Inside the slim plastic mast of a picking robot, one upright carries everything. Datum is the level of its brackets' feet (z up, mm) and its own axis. Two upright plates, 40 apart and 140 high, grip it from the sides with M6 bolts 10 ahead of and behind the axis, at z 34 and 126. A scanner lies directly below and must not be loaded. In front it takes a camera bracket on M3 at z 35 and 99, and shell ribs on M5 at z 194, 554 and 916. Behind it takes a barcode reader on M6 at z 867 and the screen's arm on two M6, 18 apart, at z 993. A person may push its top, at z 1,054, forward with 200 N, or press down with 150 N at 137 behind the axis on the arm. Fifty a year, indoors.

Bending decides this part, and flat faces on all four sides suit its neighbours, so I use square aluminium tube, 40 x 40 x 3 mm in 6061-T6. It is only sawn, drilled and tapped.

The worst section is the lowest rib's hole at z 194, where front and back wall are both cut. There 200 N x 860 mm = 172 N m, over about 4,000 mm³, gives 43 MPa against a yield of 240. The top moves by some 8 mm, which a leaning person will feel but which does no harm.

The tube starts at z 2, so it hangs in its side plates and stays off the scanner. The clamping bolts pass near the front and back walls, which bear the squeeze.

Ribs, arm and reader are screwed on from inside: each screw has a clearance hole in its own wall and a wider one opposite, 9.5 or 11 mm, through which head and key go in. The camera's M3 threads are cut in the 3 mm wall itself.

The model, in CadQuery:

```python
"""Spine."""

import cadquery as cq

RIB_LEVELS = (540, 900, 1262)
PLATE_Z = 303
PLATE_T = 5
PLATE_TOP = PLATE_Z + PLATE_T
LIDAR_PLATE_T = 3
CAMERA_Z = 413
CAMERA_SCREW_Z = 32
SPINE = 40
SPINE_WALL = 3
SPINE_CORNER = 4
SPINE_TOP = 1400
MAST_BLOCK = (20, 35)
GUSSET_BOLTS = (34, 126)
SPINE_GAP = 2  # under the spine, so that the mast does not bear on the lidar
GUSSET_BOLT_Y = 10
TILT_AT = (0, -93, 1339)
ARM_SCREW_X = 9
SCANNER_Z = 1213
CLEAR = {3: 3.4, 4: 4.5, 5: 5.5, 6: 6.6, 8: 9}
CAP_HEAD = {4: 7, 5: 8.5, 6: 10, 8: 13}


def both(points):
    """Each point, and the same point with the sign of its first coordinate changed."""
    return [(side * x, *rest) for x, *rest in points for side in (1, -1)]


LIDAR_Z = PLATE_TOP + MAST_BLOCK[1]
GUSSET_Z = LIDAR_Z + LIDAR_PLATE_T
SPINE_BOLTS = both([(GUSSET_BOLT_Y, z) for z in GUSSET_BOLTS])  # y from the spine's middle, z from the gussets' feet
ARM_SCREWS = [*both([(ARM_SCREW_X, TILT_AT[2])]), (0, SCANNER_Z)]
SPINE_SCREWS = [(5, 1, [(0, z) for z in RIB_LEVELS]), (6, -1, ARM_SCREWS)]  # thread, the way along y that the heads face, places


def bar(width, corner):
    """A square bar with round corners, as long as the spine."""
    return (
        cq.Workplane("XY", origin=(0, 0, SPINE_GAP))
        .rect(width, width)
        .extrude(SPINE_TOP - GUSSET_Z - SPINE_GAP)
        .edges("|Z")
        .fillet(corner)
    )


spine = bar(SPINE, SPINE_CORNER).cut(bar(SPINE - 2 * SPINE_WALL, SPINE_CORNER - SPINE_WALL))
spine = spine.cut(cq.Workplane("YZ").pushPoints(SPINE_BOLTS).circle(CLEAR[6] / 2).extrude(SPINE, both=True))
for d, way, points in SPINE_SCREWS:  # each head goes in through a wider hole in the other wall
    screws = cq.Workplane("XZ").pushPoints([(x, z - GUSSET_Z) for x, z in points])
    spine = spine.cut(screws.circle(CLEAR[d] / 2).extrude(SPINE, both=True))
    spine = spine.cut(screws.circle(CAP_HEAD[d] / 2 + 0.5).extrude(-way * SPINE))
spine = spine.cut(
    cq.Workplane("XZ")
    .pushPoints([(0, CAMERA_Z + way * CAMERA_SCREW_Z - GUSSET_Z) for way in (1, -1)])
    .circle(1.5)
    .extrude(SPINE)
)

result = spine
```
